At 2,000 rpm and 0.5 N m (1.0 N m peak), this propeller should give 30 N of thrust to an underwater vehicle moving at 2 m/s in salt water. Taking the front plane of its hub as datum, the 8 mm shaft ends in a shoulder 15 mm aft, followed by an M5 thread to 37 mm whose last 14 mm must stay free for washer, nut and zinc cap; a 3 x 16 mm pin crosses the shaft at 2.5 mm, the fixed tail ahead is 23 mm across, and a guard ring round the blades is nowhere under 119 mm inside. Thirty are needed each year.

Three blades, 110 mm across, leave over 4 mm to the guard ring. The pitch is 105 mm, which without slip is 3.5 m/s at 2,000 rpm, so the blades still bite at 2 m/s. That this gives 30 N is an estimate to be tested in water.

Seen along the shaft, each blade covers only about 50°, so none hides another. A wax die in two halves can therefore part along the blades' edges, and investment casting gives the twisted form with little tooling. Phosphor bronze casts well and stands sea water. The blades are nearly 6 mm thick along the shaft near the hub and 2 mm at the tip.

The hub is 20 mm across and 22 mm long. Its 8.03 mm bore ends at 15 mm, so the nut clamps that floor on the shaft's shoulder. The pin drives it in a slot 3.2 mm wide and 4.5 mm deep. This leaves 0.5 mm behind the pin, which keeps the clamping force off it.

CAD program (build123d, mm):

```python
"""Propeller."""

from math import hypot, pi
from build123d import *

OVER = Rot(180, 0, 0)
UP = (Align.CENTER, Align.CENTER, Align.MIN)
DOWN = (Align.CENTER, Align.CENTER, Align.MAX)
CLEAR = {2: 2.4, 3: 3.4, 4: 4.5, 5: 5.3}
HUB_LENGTH = 22
HUB_D = 20
HUB_SEAT = 15
SHAFT_D = 8
NUT_THREAD = 5
DRIVE_SLOT = 3.2
DRIVE_SLOT_DEPTH = 4.5
HUB_BORE = SHAFT_D + 0.03
BLADE_PITCH, BLADE_COUNT = 105, 3  # 30 N for 0.5 N m at 2000 rpm and 2 m/s
BLADE = [(7, 3.4, 6), (18, 8.5, 5), (30, 11.5, 3.6), (41, 11.5, 2.9), (49, 9, 2.4), (55, 4.5, 2)]  # radius, half width, thickness along the shaft
BLADE_EDGE, BLADE_FILLET = 1.4, 0.8


def drilled(places, d, depth, above=0):
    """Holes down the z of each place; with above, a counterbore or spot face over it."""
    with Locations(*[place * Pos(0, 0, above) for place in places]):
        Cylinder(d / 2, depth + above, align=DOWN, mode=Mode.SUBTRACT)


def blade_plane(r):
    """Across a blade at radius r: x round the shaft, y along it."""
    return Plane.XZ.offset(-r).shift_origin((0, r, HUB_LENGTH / 2))


def blade_rise(r, half):
    return -half * BLADE_PITCH / (2 * pi * hypot(r, half))


def blade_section(r, half, thick):
    rise, edge = blade_rise(r, half), BLADE_EDGE / 2 * hypot(1, blade_rise(r, half) / half)
    with BuildSketch(blade_plane(r)) as section:
        with BuildLine():
            back = Spline((-half, edge - rise), (0, thick / 2), (half, edge + rise))
            face = Spline((-half, -edge - rise), (0, -thick / 2), (half, rise - edge))
            Line(back @ 0, face @ 0)
            Line(back @ 1, face @ 1)
        make_face()
    return section.sketch


def drive_slot():
    with BuildPart() as slot:
        with BuildSketch(Plane.XZ):
            SlotOverall(2 * DRIVE_SLOT_DEPTH, DRIVE_SLOT, rotation=90)
        extrude(amount=HUB_D / 2 + 2, both=True)
    return slot.part


def propeller_casting():
    with BuildPart() as propeller:
        Cylinder(HUB_D / 2, HUB_LENGTH, align=UP, rotation=(0, 0, 30))
        blade = loft([blade_section(*row) for row in BLADE], mode=Mode.PRIVATE)
        with PolarLocations(0, BLADE_COUNT):
            add(blade)
        fillet([e for e in propeller.edges() if abs(hypot(*tuple(e @ 0.5)[:2]) - HUB_D / 2) < 0.01 and e.geom_type not in (GeomType.LINE, GeomType.CIRCLE) and e.length > 5], BLADE_FILLET)
        add(drive_slot(), mode=Mode.SUBTRACT)
    return propeller.part


with BuildPart() as propeller:
    add(propeller_casting())
    drilled([OVER], CLEAR[NUT_THREAD], HUB_LENGTH)
    drilled([OVER], HUB_BORE, HUB_SEAT)

result = propeller.part
```
